- Closes one end of a small air valve, backs its return spring and stops its spool.
- Datum: the spool's axis at the valve body's end face. This face is 28 mm wide, and reaches 13.5 mm above the axis and 26.5 mm below it.
- The spool's bore is 11 mm, widening to 11.8 mm at the mouth. It holds air at up to 8 bar.
- The spool is 10.9 mm across with a 6.5 mm hole in its end. It arrives flush with the datum face, must stop there, and then presses with up to 190 N.
- The spring is 6 mm outside. It needs its seat 4 mm beyond the datum face and pushes with up to 35 N.
- M3 threads, 8 mm deep, lie 7 mm left and 8 mm up, and 7 mm right and 21 mm down, looking at this face.
- 60 strokes each way a day for ten years, beside pipework.
- Make 3,000 a year.

One flat face has to seal, stop the spool and seat the spring. I mill the cover from 6061-T6 bar and anodise it black.

The spring sits in a 6.5 mm pocket, 4 mm deep. Round it a flat land runs out to 11.6 mm, and the spool's rim lands on this. Next comes a groove from 11.6 to 15.6 mm for a 12.5 x 1.5 mm O-ring, which seals outside the bore's widened mouth. The groove is 1.15 mm deep and squeezes the ring by 23%.

Air over the ring gives 0.8 × π/4 × 15.5² = 151 N. With spring and spool the cover carries about 376 N between two screws 32.2 mm apart. It is 7 mm thick, with 3 mm left behind the pocket. Even at 3 mm throughout, the bending moment of 376 × 10.2 × 22 / 32.2 = 2,620 N mm would cause only 6 × 2,620 / (28 × 3²) = 62 MPa.

The screw heads sink into 3 mm deep recesses, so nothing stands out.

CAD program (CadQuery, mm):

```python
"""End cover.

Origin: middle of the face that meets the valve body, 6.5 mm below the spool's axis. x points into the body, z up.
"""

import cadquery as cq

CLEAR = {3: 3.4, 5: 5.5, 6: 6.6, 8: 9}
BLOCK_W = 28
BLOCK_H = 40
BLOCK_R = 1
COVER_T = 7
COVER_SCREWS = [(7, 14.5), (-7, -14.5)]
COVER_SINK = (6.5, 3)
SPOOL_Z = 6.5
NEST_D = 6.5
NEST_COVER = 4
COVER_GROOVE = (11.6, 15.6, 1.15)

outer_face = cq.Workplane("YZ", origin=(-COVER_T, 0, 0))
spool_face = cq.Workplane("YZ", origin=(0, 0, SPOOL_Z))

sink_d, sink_depth = COVER_SINK
inside, outside, depth = COVER_GROOVE

cover = (
    cq.Workplane("YZ", origin=(-COVER_T, 0, 0))
    .rect(BLOCK_W, BLOCK_H)
    .extrude(COVER_T)
    .edges("|X")
    .fillet(BLOCK_R)
    .copyWorkplane(outer_face)
    .pushPoints(COVER_SCREWS)
    .circle(CLEAR[3] / 2)
    .cutBlind(COVER_T)
    .copyWorkplane(outer_face)
    .pushPoints(COVER_SCREWS)
    .circle(sink_d / 2)
    .cutBlind(sink_depth)
    .copyWorkplane(spool_face)
    .circle(NEST_D / 2)
    .cutBlind(-NEST_COVER)
    .copyWorkplane(spool_face)
    .circle(outside / 2)
    .circle(inside / 2)
    .cutBlind(-depth)
)

result = cover
```
